The front of a car door lock needs a bright, hard-wearing cover, 100,000 a year. It sits on the lock's turning plug and must turn with it. From the finished front face, the plug's head is 19.2 mm across and runs from 1.4 to 4.6 mm deep; inside a 12 mm circle its face rises to 1.0 mm. Behind the head is a 17 mm neck. The head's edge has two opposite notches, 3 mm wide, in line with the long way of the keyway. The key is 8 x 2.8 mm, often poked in crookedly, and the plug, not the cover, must take its torque. A sprung shutter and its pin lie loose in the head and are kept in by this part. It turns in a 21 mm hole in the housing. Salt, grit and car washes.

Keys scrape this face, so plating would soon wear through. Stainless steel 304 sheet, 0.4 mm thick, is bright all the way through and draws well. It is blanked, drawn, pierced and polished.

The skirt is 20 mm across outside and fits the 19.2 mm head. After fitting, its rim is rolled in to 17.6 mm behind the head, a 0.8 mm grip that traps shutter and pin. The skirt is then staked into the two notches, so that the cap turns with the plug.

The slot is 3.4 x 8.6 mm, 0.3 mm clear of the key on every side, so the torque goes to the plug. It is pierced after drawing, which would otherwise distort it.

A 12 mm centre disc lies 0.6 mm below the rim, with a shallow groove round it, and rests on the plug's face. The inside bend at the skirt is 0.8 mm, two thicknesses, so the sheet doesn't tear.

The part in FreeCAD (millimetres):

```python
"""Face cap. Its slot clears the key, so the plug takes the torque."""

from math import atan2, cos, sin, tan
import FreeCAD as App
import Part
from FreeCAD import Vector

CAP_D, CAP_T, CAP_H, CAP_R, LIP_D, NOTCH_W, NOTCH_Z = 20, 0.4, 5, 1.2, 17.6, 3, 2
DISC_D, DISC_Z, BEAD_D, BEAD_Z, DISH_D, SLOT_W, SLOT_H = 12, 0.6, 14, 1, 16.6, 3.4, 8.6
PLUG_FRONT = DISC_Z + CAP_T


def rounded(corners):
    """A face through corners (x, y) or (x, y, radius), the last of them sharp."""
    points = [Vector(c[0], 0, c[1]) for c in corners]
    edges, last = [], points[-1]
    for i, corner in enumerate(corners):
        point = start = end = points[i]
        if len(corner) == 3:
            radius = corner[2]
            back = (points[i - 1] - point).normalize()
            ahead = (points[i + 1] - point).normalize()
            half = back.getAngle(ahead) / 2
            start = point + back * (radius / tan(half))
            end = point + ahead * (radius / tan(half))
            middle = point + (back + ahead).normalize() * (radius / sin(half) - radius)
        edges.append(Part.LineSegment(last, start).toShape())
        if len(corner) == 3:
            edges.append(Part.Arc(start, middle, end).toShape())
        last = end
    return Part.Face(Part.Wire(edges))


def turned(profile):
    """A solid of revolution about z, through corners (r, z) or (r, z, radius)."""
    return rounded(profile).revolve(Vector(0, 0, 0), Vector(0, 0, 1), 360)


def notches(z):
    """Two notches in the plug's head; the cap's skirt is staked into them, which keeps its slot in line with the keyway."""
    y = LIP_D / 2 - 0.2 + NOTCH_W / 2
    back, front = [
        Part.makeBox(NOTCH_W, NOTCH_W, CAP_H, Vector(-NOTCH_W / 2, middle - NOTCH_W / 2, z))
        for middle in (y, -y)
    ]
    return back.fuse(front)


def cap_faces():
    """The corners of the cap's outer and inner face, from the axis over the centre disc and its bead to the skirt."""
    line = [(0, DISC_Z), (DISC_D / 2, DISC_Z), (BEAD_D / 2, BEAD_Z), (DISH_D / 2, 0), (CAP_D / 2, 0), (CAP_D / 2, CAP_H)]
    ways = [atan2(b[1] - a[1], b[0] - a[0]) for a, b in zip(line, line[1:])]
    outer, inner = [line[0]], [(0, PLUG_FRONT)]
    for (r, z), a, b in zip(line[1:], ways, ways[1:]):
        mitre, radii = CAP_T / cos((b - a) / 2), (CAP_R, CAP_R - CAP_T)[::1 if b > a else -1]
        outer.append((r, z, radii[0]))
        inner.append((r - mitre * sin((a + b) / 2), z + mitre * cos((a + b) / 2), radii[1]))
    return outer, inner


crimped = True

(outer, inner), r, lip = cap_faces(), CAP_D / 2, CAP_H - CAP_T
straight = lip + (CAP_D - LIP_D) / 2 - CAP_T
# lip and stakes reach further in than LIP_D, and are bored to it together
lip_r = LIP_D / 2 - CAP_T
rim = [(r, CAP_H, 0.5 + CAP_T), (lip_r, CAP_H), (lip_r, lip), (r - CAP_T, lip, 0.5)] if crimped else [(r, straight), (r - CAP_T, straight)]
stake = [(r, NOTCH_Z), (LIP_D / 2 + CAP_T, NOTCH_Z + 1.2), (LIP_D / 2 + CAP_T, CAP_H + 0.2)]
stake_r = LIP_D + CAP_T - r
stake += [(stake_r, CAP_H + 0.2), (stake_r, NOTCH_Z + 2 * 1.2), (r - CAP_T, NOTCH_Z)]

# a quarter turn puts the seam of the skirt in a notch
cap = turned(outer + rim + inner[::-1]).rotated(Vector(0, 0, 0), Vector(0, 0, 1), 90)
if crimped:
    cap = cap.cut(notches(NOTCH_Z))
    cap = cap.fuse(turned(stake).common(notches(NOTCH_Z)))
    cap = cap.cut(Part.makeCylinder(LIP_D / 2, CAP_H, Vector(0, 0, NOTCH_Z)))

slot = Part.makeBox(SLOT_W, SLOT_H, 2 * PLUG_FRONT, Vector(-SLOT_W / 2, -SLOT_H / 2, 0))
slot = slot.makeFillet(0.5, [e for e in slot.Edges if e.BoundBox.ZLength > PLUG_FRONT])
result = cap.cut(slot)
Part.show(result)
```
